We need the base of a pedestal that carries a 2.35 m robot beam on a moulding press. Datum: the middle of the press's platen face, x across, y along the beam.

- Below: a flat machined platen with four M16 threads at x ±55, y ±150. The worst bolt pulls 5 kN.
- Above: two upright 8 mm steel plates, outer faces at x ±100, running from y −180 to 180, and an 8 mm cross plate between them at y −10. They join this part permanently.
- Overhead: four M12 cap screws at x ±65, y ±100, heads 18 mm across. They are brought in and tightened from below, through this part.

The pedestal must stand square on the platen without shims. It works indoors. Make 400 a year, one per robot.

The bolts stand 37 mm inside the upright plates, so this part bends between them. 5 kN × 37 mm, spread over about 84 mm of 14 mm plate, gives some 67 MPa, comfortable for S235.

It is laser-cut, 210 × 370 mm, which leaves a 5 mm ledge outside the uprights for a fillet weld. Welding pulls the plate out of flat, so I start 1 mm thicker and face the sole afterwards. For that the weldment lies upside down and is held by its top, since screw heads on the sole would meet the cutter. The four 5.5 mm holes here hold it sole down, while the pedestal's top is faced. Powder coat follows, with the sole masked, and on the top face a 30 mm disc round each M16 hole, where the bolt head bears. A coat on the sole would spoil the flat seat, and in either place it would creep and let the bolts work loose.

The M16 holes are 18 mm, to take up scatter in the platen's threads. Four 22 mm holes let the 18 mm screw heads and their driver pass.

The part in FreeCAD (millimetres):

```python
"""Foot plate."""

import FreeCAD as App
import Part
from FreeCAD import Vector


def grid(us, vs):
    return [(u, v) for u in us for v in vs]


def pair(half, middle=0):
    return (middle - half, middle + half)


CLEARANCE = {3: 3.4, 4: 4.5, 5: 5.5, 6: 6.6, 8: 9, 10: 11, 12: 13.5, 16: 18}
FOOT_W, FOOT_L, FOOT_T = 210, 370, 14
PLATEN_BOLTS = grid(pair(55), pair(150))  # M16, into the press's fixed platen
BEAM_BOLTS = (100, -100, -560, -1020)
BEAM_BOLT_X = 65
DRIVER_WAY = 22  # in the foot, under the bolts that stand over it
FOOT_TOOLING = grid(pair(25), pair(100))


def holes(spots, across, depth):
    return [Part.makeCylinder(across / 2, depth, Vector(x, y, 0)) for x, y in spots]


def clear(spots, size, depth):
    """Clearance holes."""
    return holes(spots, CLEARANCE[size], depth)


foot = Part.makeBox(FOOT_W, FOOT_L, FOOT_T, Vector(-FOOT_W / 2, -FOOT_L / 2, 0))
foot = foot.makeFillet(5, [e for e in foot.Edges if e.BoundBox.ZLength > FOOT_T / 2])
foot = foot.cut(
    clear(PLATEN_BOLTS, 16, FOOT_T)
    + clear(FOOT_TOOLING, 5, FOOT_T)
    + holes(grid(pair(BEAM_BOLT_X), BEAM_BOLTS[:2]), DRIVER_WAY, FOOT_T)
)

result = foot
Part.show(result)
```
